A braided cord lifts a drone's floor door. At each end its eye hangs on a pin, held by one plate only. One pattern must serve both ends. Measure from the middle of the cord's eye.
- The eye is 2.5 mm thick, with a 4.5 mm bore and 8.5 mm outside, and must turn freely without slipping off.
- The plate's near face is 1.35 mm away. It is 2 mm thick; its hole is 3.0 mm at one end of the cord and 3.1 mm at the other.
- The cord jerks with up to 100 N when it catches the falling door.
- It must come apart for a new cord.
- Damp and dust; 240 a year.

One side of the eye is open, so the pin needs a head there and a clip behind the plate. It is turned from 8 mm bar in 303 stainless, which stays smooth under the cord when wet.

Under the 8 mm head comes a shoulder of 4.5 mm, 2.7 mm long. It fills the eye's bore, so the cord isn't bent round a thin shank, and it leaves the eye 0.2 mm to turn in. Its end rests on the plate, so the head can't pinch the cord.

The shank is 2.95 mm and fits both holes. The cord pulls 1.35 mm from the plate: 100 x 1.35 / 2.52 mm³ = 54 MPa, well within this steel. A 2.3 mm groove takes an E-clip with 0.1 mm of play behind the plate, and a chamfer leads the end in.

CAD program (OpenSCAD, mm):

```openscad
// Cord pin.

$fn = 96;

LINK_PIN_D = 3;
CRANK_T = 2;
CORD_EYE_T = 2.5;
CORD_SEAT = 4.5;
CRANK_Y = CORD_EYE_T / 2 + 0.1;

CORD_GRIP = 2 * CRANK_Y + CRANK_T + 0.1;

d = LINK_PIN_D - 0.05;
head_d = 8;
head_h = 1;
groove_d = 2.3;  // groove for DIN 6799 2.3
groove_w = 0.65;
end = -CORD_GRIP - groove_w - 1.5;

// Half section of a headed pin that an E-clip keeps, as (diameter, z): the head on z = 0, the shank down.
CORD_PIN = [
    [0, head_h],
    [head_d - 0.6, head_h],
    [head_d, head_h - 0.3],
    [head_d, 0],
    // the cord's eye lies on a shoulder under the head
    [CORD_SEAT, 0],
    [CORD_SEAT, -2 * CRANK_Y],
    [d, -2 * CRANK_Y],
    [d, -CORD_GRIP],
    [groove_d, -CORD_GRIP],
    [groove_d, -CORD_GRIP - groove_w],
    [d, -CORD_GRIP - groove_w],
    [d, end + 0.4],
    [d - 0.8, end],
    [0, end]
];

// The half section of a round piece, from corners (diameter, z).
module half_section(corners) {
    polygon([for (c = corners) [c[0] / 2, c[1]]]);
}

rotate_extrude()
    half_section(CORD_PIN);
```
